- Carries a robot vacuum cleaner's right drive arm and enters the chassis from below.
- Datum, mm: x outward from the robot's middle, y rearward from the raised axle, z above floor.
- Chassis well: x 106.4 to radius 154.8, y −73.2 to 46, ceiling z 75. Motor bay ahead of y −32.2, ceiling z 64, inward to x 69, but behind y −39.2 only to x 74.6.
- Chassis screws, 2.9: (112, 52.5) and (135.5, 52.5) at z 19; (75, −66) at z 54.5.
- Arm: 3 mm pin at y −66, z 21; barrel x 104 to 128.8; swings 22° down. Top when raised: y 0, z 55.5, x 134.8 to 136.4. Horn's flat when dropped: y −30, z 54 to 60, x 128.
- Spring: pulls 9.6 N forward at x 132, y 39.6, z 64.
- Also holds a switch, 12.8 by 6.5 by 5.8, and a 1.6 mm card at (75, −52). The arm's 4.4 mm peg, which reaches out to x 141.6, works the switch's lever; with the arm dropped it is at y −34.3, z 56.7.
- Wheel load 15 N; 12 N sideways.
- 300,000 yearly.

One ABS moulding does the work of bracket, stops and dust cover. It opens downward for a straight pull; one side core makes the pivot's holes. The walls are 1.5 to 2 mm thick and stand 0.4 mm clear of the well.

The upper stop is a 2.4 mm rib that comes down right above the axle. The wheel's load therefore goes up into the roof. The rib stands outboard of the wheel, so the pivot still has to hold the arm against twisting. A second rib catches the arm at 22° of drop.

The pivot's lugs stand 0.3 mm outside each end of the barrel. A sideways push on the wheel works mainly on them, so a corner post ties the outer lug to the roof and a rib stiffens the front wall at the inner one.

The spring hooks on a 4.6 mm post. At 9 mm below the roof, 9.6 N bends it with 86 N mm, about 9 MPa at the root even without the rib behind it. An open cradle takes the switch, and a slot with 0.6 mm of float takes the card.

The model, in CadQuery:

```python
"""Right wheel housing. It is drawn with x outward and mirrored at the end, so that outward is -x in the result."""

import math

import cadquery as cq

DRAFT = 0.6
WALL = 2
PILOT = 1.7
BIG_CLEAR = 3.2
PLAY = 0.12  # a steel pin that turns in plastic
BASE_Z = 19
HULL_R = 157
BAY_X = 104.4
BAY_FRONT = -30.2
WELL_FRONT, WELL_REAR = -73.2, 46
BOARD_T = 1.6
CARD_W = 12
CARD_EARS = 17
CARD_SEAT = (53, 56)
CARD_FLOAT = 0.6
WHEEL_CARD = (75, -52)
WHEEL_D = 72
AXLE = (0, WHEEL_D / 2)
PIVOT, DROP = (-66, 21), 22
ARM_X = 126.8
ARM_R = 19.5
SPRING_PEG, SPRING_X, SPRING_END = (-50, 66), 132, (37.4, 64)
SPRING_POST, SPRING_POST_Z = (SPRING_X, SPRING_END[0] + 2.2), 60.6
BARREL_X = 104
HOUSING_Z, MOTOR_BAY_Z = 73, 53  # roofs of the wheel housing
HOUSING_SCREWS, HOUSING_DEEP_SCREW = [(112, 52.5), (135.5, 52.5)], (75, -66)
STOP_X = (135.2, 137.6)  # the rib that stops the arm on its way up
HORN_STOP = (-30, 54)  # where the hanging arm's horn lies flat on a second rib: y and z
CABLE_CLIP, CLIP_GAP = (80.5, -61), 1.4
SWITCH_L = 12.8  # case length
SWITCH_T = 5.8  # case thickness
SWITCH_BELOW = 1.5  # mounting holes above the case's foot


def swung(point, centre, angle):
    x, y, a = point[0] - centre[0], point[1] - centre[1], math.radians(angle)
    return centre[0] + x * math.cos(a) - y * math.sin(a), centre[1] + x * math.sin(a) + y * math.cos(a)


def block(x0, x1, y0, y1, z0, z1):
    """A box from z0 to z1, narrowing on its way; up to 3 high it needs no draft."""
    return (
        cq.Workplane("XY", origin=((x0 + x1) / 2, (y0 + y1) / 2, z0))
        .rect(abs(x1 - x0), abs(y1 - y0))
        .extrude(z1 - z0, taper=DRAFT if abs(z1 - z0) > 3 else 0)
    )


def flared(x0, x1, y0, y1, z0, z1):
    """A box that has the given size at z0 and widens on its way to z1."""
    spread = abs(z1 - z0) * math.tan(math.radians(DRAFT))
    return block(x0 - spread, x1 + spread, y0 - spread, y1 + spread, z1, z0)


def stud(d, at, z0, z1, draft=DRAFT):
    """A round pin from z0 to z1, narrowing on its way."""
    height = abs(z1 - z0)
    tip = d / 2 - height * math.tan(math.radians(draft))
    way = cq.Vector(0, 0, 1 if z1 > z0 else -1)
    return cq.Workplane(obj=cq.Solid.makeCone(d / 2, tip, height, cq.Vector(*at, z0), way))


def well_envelope(radius, top, bevel):
    return (
        cq.Workplane("XZ")
        .polyline([(0, BASE_Z), (radius, BASE_Z), (radius - 0.6, top - bevel), (radius - 0.6 - bevel, top), (0, top)])
        .close()
        .revolve(360, (0, 0, 0), (0, 1, 0))
        .rotate((0, 0, 0), (0, 0, 1), 180)
    )


def card_slot(end):
    """The seat of a card that lies along x and slides in from end, past two nubs."""
    half, reach = BOARD_T / 2 + CARD_FLOAT, CARD_W / 2 + CARD_FLOAT
    side = [(-reach, half), (reach, half), (reach, BOARD_T / 2 - 0.3), (reach + 2, BOARD_T / 2 - 0.3), (reach + 4, half), (end, half)]
    return side + [(x, -y) for x, y in side[::-1]]


DROPPED_PEG = swung(SPRING_PEG, PIVOT, -DROP)
SWITCH_AT = (DROPPED_PEG[0] + 8.95, DROPPED_PEG[1] + 4.4)  # a hanging wheel turns the lever 22 degrees: 8 past its latest click, 6 short of its limit


def make_wheel_housing():
    wall, gap = 1.5, 0.4
    inner, front, rear, bay = BAY_X + WALL + gap, WELL_FRONT + gap, WELL_REAR - gap, BAY_FRONT - WALL - gap
    radius, roof = HULL_R - 2.2 - gap, MOTOR_BAY_Z + wall
    (stop, low), back, seat = HORN_STOP, SWITCH_AT[0] + SWITCH_BELOW, SWITCH_AT[1] - SWITCH_L / 2
    x0, x1 = STOP_X[1], STOP_X[1] + SWITCH_T
    notch = WHEEL_CARD[0] + BOARD_T / 2 + CARD_FLOAT + 0.3
    lug_z = PIVOT[1] + 3.4

    part = block(inner, 170, front, rear, BASE_Z, HOUSING_Z + wall).intersect(well_envelope(radius, HOUSING_Z + wall, 2.6))
    motor_bay = block(70, 110, front, -40, BASE_Z, roof).union(block(notch, 110, front, bay, BASE_Z, roof))
    well = (
        block(inner + wall, 170, front + WALL, rear - WALL, BASE_Z, HOUSING_Z)
        .union(block(90, 120, bay, rear - WALL, BASE_Z, HOUSING_Z))
        .intersect(well_envelope(radius - WALL, HOUSING_Z, 1.8))
    )
    part = part.union(motor_bay).cut(well).cut(block(60, 112, front + WALL, bay - wall, BASE_Z, MOTOR_BAY_Z))

    # Lugs for the pivot pin, the ribs that stop the arm, and the post for the spring
    part = part.union(block(BARREL_X - 3.6, BARREL_X - 0.3, front + 0.6, PIVOT[0] + 3.4, BASE_Z - 1.5, lug_z))
    part = part.union(block(ARM_X + WALL + 0.3, ARM_X + 6.4, front + 0.6, PIVOT[0] + 3.4, BASE_Z - 1.5, lug_z))
    # a corner post carries the outer lug up to the roof
    part = part.union(
        block(ARM_X + WALL - 0.1, 150, front + 0.6, PIVOT[0], HOUSING_Z, lug_z).intersect(well_envelope(radius - 1, HOUSING_Z, 1.8))
    )
    # the mould reaches the lugs here
    part = part.cut(block(BARREL_X - 5.6, BARREL_X + 1, -80, PIVOT[0] + 4.6, HOUSING_Z + wall, lug_z))
    part = part.cut(block(ARM_X + 1, 150, PIVOT[0] - 3.1, PIVOT[0] + 4.6, HOUSING_Z + wall, lug_z))
    # ties the outer lug to the side wall
    part = part.union(
        block(ARM_X + 6, 150, front + 0.6, PIVOT[0] + 3.4, PIVOT[1] + 1.4, lug_z).intersect(
            cq.Workplane("XY", origin=(0, 0, BASE_Z)).circle(radius - 1).extrude(10)
        )
    )
    # stiffens the front wall at the inner lug
    part = part.union(block(BARREL_X - 9.5, BARREL_X - 7.3, front + 1, PIVOT[0] - 2.3, MOTOR_BAY_Z, lug_z))
    part = part.cut(cq.Workplane("YZ", origin=(95, *PIVOT)).circle((3 + PLAY) / 2).extrude(ARM_X + 5.8 - 95))
    part = part.union(block(*STOP_X, DROPPED_PEG[0] + 2.8, 6, HOUSING_Z, AXLE[1] + ARM_R))
    horn_relief = (
        cq.Workplane("YZ", origin=(ARM_X - 1, 0, 0))
        .polyline([(stop + 8, low), (stop + 16, low + 2), (10, low + 2), (10, low)])
        .close()
        .extrude(4)
    )
    part = part.union(block(ARM_X - 0.2, ARM_X + WALL + 0.2, stop - 0.17, 6, HOUSING_Z, low).cut(horn_relief))
    part = part.union(stud(4.6, SPRING_POST, HOUSING_Z, SPRING_POST_Z))
    part = part.union(block(SPRING_X - 1, SPRING_X + 1, SPRING_POST[1] + 1.5, rear - 1, HOUSING_Z, SPRING_END[1] + 1.2))
    # Cored hole for a thread-forming screw, a little wide at the mouth
    part = part.cut(stud(PILOT + 0.1, SPRING_POST, SPRING_POST_Z, HOUSING_Z - 3, 0.55))

    # The drop switch's cradle, open to the lever, the terminals and the top
    part = part.union(block(x0 - 1, x1 + 1.7, back - 4.6, back + 1.7, HOUSING_Z, seat - 1.1))
    part = part.cut(flared(x0 - 0.05, x1 + 0.05, back - 13, back, seat, HOUSING_Z + wall))
    part = part.cut(flared(x0 + 1.9, x1 - 1.9, back - 1, back + 5, seat - 1.1, HOUSING_Z + wall))

    # Ears, the seat of the card, and a clip for the motor's cable
    for x, y in HOUSING_SCREWS:
        part = part.union(block(x - 3.8, x + 3.8, rear - wall, y + 3.8, BASE_Z, BASE_Z - WALL).edges("|Z").fillet(1.4))
    part = part.cut(
        cq.Workplane("XY", origin=(0, 0, BASE_Z - WALL))
        .pushPoints([*HOUSING_SCREWS, HOUSING_DEEP_SCREW])
        .circle(BIG_CLEAR / 2)
        .extrude(roof - BASE_Z + WALL)
    )
    x, y = WHEEL_CARD
    half = (CARD_EARS + 4) / 2
    part = part.union(block(x - 3.8, x + 3.8, y - half, y + half, roof, CARD_SEAT[1]))
    part = part.cut(
        cq.Workplane(cq.Plane(origin=(x, y, CARD_SEAT[0]), xDir=(0, 1, 0), normal=(0, 0, 1)))
        .polyline(card_slot(14))
        .close()
        .extrude(CARD_SEAT[1] - CARD_SEAT[0])
    )
    for s in (1, -1):
        x, y = CABLE_CLIP[0] + s * (CLIP_GAP + 1.3) / 2, CABLE_CLIP[1]
        part = part.union(block(x - 0.7, x + 0.7, y - 1.5, y + 1.5, MOTOR_BAY_Z, 45))
    return part


piece = make_wheel_housing()

result = piece.mirror("YZ")
```
